The caretaker's fingers push this part to slide a flat door bolt. Take as datum the point on the bar's top face where the part's axis stands.

The bar is 19.05 mm wide and 6.35 mm thick, and ends 13 mm behind the axis. A 7.9 mm hole runs through it on the axis, opening below into a 90° countersink 11 mm across. The joint must end flush there and never turn or loosen.

Ahead lies a guide whose roof rises 2.28 mm above the bar. Your part ends the bolt's travel by touching the roof's upper edge when that is 9.4 mm ahead of the axis. Fingers need a hold above the roof. Nothing may stand more than 25 mm above the bar. Allow for a 300 N push along the bar at the very top, either way. It is handled daily indoors and must look like bright brass. We need 30,000 a year.

I turn it from 19.05 mm square mild steel bar, as wide as the bolt's bar, so four flats come free and the rest is round about one axis. It is polished and brass-plated.

The foot is a 17.5 mm circle that widens to 25.4 mm at 14 mm up, cut by the flats. At 2.28 mm up it reaches 9.4 mm from the axis, which sets the end of travel. The height is 20.6 mm, leaving 18 mm above the guide's roof for the fingers.

The shank is made 8 mm across, knurled against turning, and 7 mm long. Pressed through the 7.9 mm hole, it stands 0.65 mm out below. Its 352 mm³ just fills the hole and countersink, about 345 mm³, when riveted flush.

A 300 N push at the top tips the foot about its rim: 300 x 20.6 / 8.75 = 706 N of pull in the shank, only 14 MPa.

The model, in FreeCAD:

```python
"""Knob. Turned from square bar. Origin: the middle of the foot."""

import FreeCAD as App
import Part
from FreeCAD import Vector

LEAD_IN = 0.3
BAR_T = 6.35
KNOB_SQUARE, KNOB_H, KNOB_CHAMFER = 19.05, 20.6, 0.9
KNOB_D, KNOB_FOOT_D, KNOB_TAPER_H = 25.4, 17.5, 14
SHANK_D, SHANK_HOLE_D, SHANK_L = 8, 7.9, 7  # knurled against turning, pressed in square to the bar and riveted
SHANK_HEAD_D = 11  # flush in a 90 degree countersink
SHANK_HEAD_H = (SHANK_HEAD_D - SHANK_HOLE_D) / 2
riveted = True

taper = Part.makeCone(KNOB_FOOT_D / 2, KNOB_D / 2, KNOB_TAPER_H)
rim = Part.makeCylinder(KNOB_D / 2, KNOB_H - KNOB_CHAMFER - KNOB_TAPER_H, Vector(0, 0, KNOB_TAPER_H))
top = Part.makeCone(KNOB_D / 2, KNOB_D / 2 - KNOB_CHAMFER, KNOB_CHAMFER, Vector(0, 0, KNOB_H - KNOB_CHAMFER))
bar = Part.makeBox(KNOB_SQUARE, KNOB_SQUARE, 2 * KNOB_H, Vector(-KNOB_SQUARE / 2, -KNOB_SQUARE / 2, -KNOB_H))
knob = taper.fuse(rim).fuse(top).common(bar)

if riveted:
    head = Part.makeCone(SHANK_HEAD_D / 2, SHANK_HOLE_D / 2, SHANK_HEAD_H, Vector(0, 0, -BAR_T))
    shank = head.fuse(
        Part.makeCylinder(SHANK_HOLE_D / 2, BAR_T - SHANK_HEAD_H, Vector(0, 0, SHANK_HEAD_H - BAR_T))
    )
else:
    shank = Part.makeCylinder(SHANK_D / 2, SHANK_L, Vector(0, 0, -SHANK_L))
    shank = shank.makeChamfer(LEAD_IN, [e for e in shank.Edges if e.BoundBox.ZMax < -SHANK_L / 2])

result = knob.fuse(shank).removeSplitter()
Part.show(result)
```
